- Guides pallets along one side of a vehicle's roller deck, and covers the roller ends and chains there.
- Datum: the vehicle's end face, 1600 mm wide with 40 mm corner radii, its top edge 21.7 mm above the roller tops.
- Nine M5 threads lie 14 mm in from the face, at 187 mm pitch, centred. A wall 31 to 36 mm in also supports the part.
- Pallets 1100 mm wide run parallel to the face. Their edge should be held at least 120 mm from it, but they enter at either end up to 40 mm off line.
- Chains and sprockets lie within 71 mm of the face and must stay covered.
- Braking presses a pallet sideways with 1.5 kN. Wood rubs here all day.
- 50 a year; removable.

Pallets would soon scrape paint off, so the rail is bare 304 stainless, passivated. It is one 1.9 mm sheet, laser cut and folded, so the top cover and the guiding face need no joint.

The guiding edge is 122 mm from the end face. Over the last 72 mm at each end it runs out to 80 mm, a 42 mm lead-in that still covers the chains, which reach in to 71 mm from the face.

Three lips, 21 mm deep, are folded down along this edge. They end 2.6 mm above the rollers. Spread along an 1100 mm pallet, 1.5 kN bends the fold with only about 24 MPa. A heavy pallet that strikes the lead-in with one corner loads it far more, and that wants a test.

The lips' meeting corners are relieved and left unwelded. Other exposed edges are broken 0.3 mm by hand. Nine 5.5 mm holes take the screws.

The model, in CadQuery:

```python
"""Guide rail. x = 0 is the vehicle's end face, with the deck toward -X; z = 0 is the rail's upper side, 1.9 above that face's top edge."""

import math

import cadquery as cq

SKIN = 1.9
CLEAR = {3: 3.4, 4: 4.5, 5: 5.5, 6: 6.6, 8: 9, 10: 11}
EDGE_BREAK = 0.3  # sheets in reach of a hand that are too large to tumble are dressed with a flap disc before they are welded or coated
LENGTH, WIDTH, CORNER = 1400, 1600, 40
MOUTH = 620  # half the opening that the load passes
RAIL_W, RAIL_LIP, RAIL_TAPER, RAIL_SCREW_IN = 122, 21, 72, 14
RAIL_RELIEF, RAIL_END_RELIEF = 1, 6  # the lips' corners are left unwelded
RAIL_SCREW_YS = [k * 187 for k in range(-4, 5)]
Z = cq.Vector(0, 0, 1)


def lip(a, b, depth, t):
    """A flange folded down from the edge a to b of a plate that lies to its left under z = 0."""
    out = (b - a).normalized().cross(Z)
    return (
        cq.Workplane(cq.Plane(origin=a, xDir=out, normal=out.cross(Z)))
        .moveTo(2 * t, -depth)
        .lineTo(2 * t, -2 * t)
        .tangentArcPoint((0, 0), relative=False)
        .lineTo(-t, 0)
        .lineTo(-t, -t)
        .lineTo(0, -t)
        .tangentArcPoint((t, -2 * t), relative=False)
        .lineTo(t, -depth)
        .close()
        .extrude(-(b - a).Length)
    )


def rail_blank():
    half, mouth = WIDTH / 2, MOUTH - LENGTH / 2
    slope = (mouth + RAIL_W) / RAIL_TAPER
    fold_x = 2 * SKIN - RAIL_W
    fold_y = half - RAIL_TAPER - 2 * SKIN * math.tan(math.atan(slope) / 2)
    end_x = fold_x + (half - fold_y) * slope  # the folds run out at the ends of the rail
    edge = [(end_x, half), (fold_x, fold_y), (fold_x, -fold_y), (end_x, -half)]

    rail = (
        cq.Workplane("XY")
        .polyline([*edge, (0, -half), (0, half)])
        .close()
        .extrude(-SKIN)
        .edges("|Z")
        .edges(">X")
        .fillet(CORNER)
    )
    corners = [cq.Vector(x, y, 0) for x, y in edge]
    for a, b, first, last in zip(
        corners,
        corners[1:],
        (RAIL_END_RELIEF, RAIL_RELIEF, RAIL_RELIEF),
        (RAIL_RELIEF, RAIL_RELIEF, RAIL_END_RELIEF),
    ):
        way = (b - a).normalized()
        rail = rail.union(lip(a + way * first, b - way * last, RAIL_LIP, SKIN))

    screws = (
        cq.Workplane("XY")
        .pushPoints([(-RAIL_SCREW_IN, y) for y in RAIL_SCREW_YS])
        .circle(CLEAR[5] / 2)
        .extrude(-SKIN)
    )
    return rail.cut(screws)


def is_rim(edge):
    """The long free edges of the plate and the lips, without the screw holes and the bend lines."""
    center, length = edge.Center(), edge.Length()
    on_lip = center.z < -2.5 * SKIN and length > RAIL_END_RELIEF + 1
    on_plate = center.x > MOUTH - LENGTH / 2 and length > 4 * CLEAR[5]
    return on_lip or on_plate


result = rail_blank().edges().filter(is_rim).chamfer(EDGE_BREAK)
```
